In the hip joint of an unpowered exoskeleton, a sliding catch decides when a spring-loaded cam is driven. Heights are above the hip axis, with the lever upright.

- It slides in an 8 mm bore, upright and 14 mm behind the axis. The bore ends at 74 mm; its rear wall starts at 28 mm.
- Its tip stands at 14.7, 18.7 or 22.7 mm for the three settings.
- The cam's shoulder meets it 10.5 mm behind the axis and pushes rearward with up to 1,100 N, centred at 16.5 mm.
- Below the bore it passes a slit 3.6 mm wide.
- A ball plunger (3 mm ball, 8 to 14 N) bears on it from behind, at 61 mm, and must draw it fully into a setting.
- A finger knob with an M4 thread enters from the side, at 51 mm in the lowest setting.
- Greased, some dust; 1,600 a year.

Round stock fits the bore, and only the working end needs another shape. The pawl is 50 mm of 42CrMo4 bar, ground to 7.95 mm. In the highest setting its top reaches 72.7 mm, just short of the bore's end.

The lowest 25 mm are milled to a nose 3.2 mm wide, for the 3.6 mm slit. Its front is a flat 3.5 mm ahead of the centreline, which meets the shoulder squarely. Its back stays round and bears in the bore. From the load to the bore's rear wall is about 11 mm: 1,100 N × 11 mm on a section modulus of 28 mm³ gives roughly 430 MPa. Hence alloy steel, hardened at the nose against wear, with a 0.76 mm radius at its root.

Three conical dimples, 3.8 mm wide and 4 mm apart, leave hardly any land between them, so the ball pulls the pawl into one or the next. The M4 cross hole is tapped 36.3 mm from the tip.

CAD program (CadQuery, mm):

```python
"""Pawl. It is set while the wearer stands upright; from between two settings the detent's ball draws it down a dimple's flank into one of them.

It is drawn with its tip on z = 0, its centreline on the z axis and its back toward +y. PAWL_TIP, KNOB_Z and DETENT_Z are heights above the hip axis, with the pawl in its lowest setting.
"""

import math
import cadquery as cq

LEAD_IN = 0.5  # the chamfer on the top end, which enters the bore first
PAWL_D = 8
PAWL_TIP = 14.7
PAWL_L = 50
PAWL_STEP = 4
NOSE_T, NOSE_FACE, NOSE_L, NOSE_ROOT = 3.2, 3.5, 25, 0.76  # the pawl's flat nose drives with its front and bears in the bore with its round back
KNOB_Z = 51
DETENT_Z = 61
DIMPLE_D = 3.8  # one for each setting, rim to rim
SOCKET_ANGLE = 118
PAWL_STROKE = 2 * PAWL_STEP


def cone_depth(d):
    """Of a drill's point."""
    return d / 2 / math.tan(math.radians(SOCKET_ANGLE / 2))


PAWL_SIZE = PAWL_D - 0.05
DIMPLES = [DETENT_Z - PAWL_TIP - shift for shift in (0, PAWL_STEP, PAWL_STROKE)]  # early, late and off
DIMPLE_FLOOR = PAWL_SIZE / 2 - cone_depth(DIMPLE_D)

nose = (
    cq.Workplane("XY")
    .center(0, PAWL_D / 2)
    .rect(NOSE_T, 2 * NOSE_FACE + PAWL_D)
    .extrude(NOSE_L)
    .edges("|Z")
    .fillet(0.4)
)
shank = cq.Workplane("XY", origin=(0, 0, NOSE_L)).box(
    4 * PAWL_D, 4 * PAWL_D, PAWL_L, centered=(True, True, False)
)
nose_root = cq.selectors.BoxSelector(
    (-PAWL_D, -1.5 * PAWL_D, NOSE_L - 0.1), (PAWL_D, 1.5 * PAWL_D, NOSE_L + 0.1)
)
profile = nose.union(shank).edges(nose_root).fillet(NOSE_ROOT)

pawl = (
    cq.Workplane("XY")
    .circle(PAWL_SIZE / 2)
    .extrude(PAWL_L)
    .faces(">Z")
    .edges()
    .chamfer(LEAD_IN)
    .intersect(profile)
)

dimple_top = DIMPLE_FLOOR + cone_depth(PAWL_D)
dimple = (
    cq.Workplane("XY")
    .polyline([(0, DIMPLE_FLOOR), (PAWL_D / 2, dimple_top), (0, dimple_top)])
    .close()
    .revolve(360, (0, 0), (0, 1))
)
for z in DIMPLES:
    pawl = pawl.cut(dimple.translate((0, 0, z)))

knob_hole = (
    cq.Workplane("YZ", origin=(0, 0, KNOB_Z - PAWL_TIP))
    .circle(4 / 2)
    .extrude(PAWL_D, both=True)
)

result = pawl.cut(knob_hole)
```
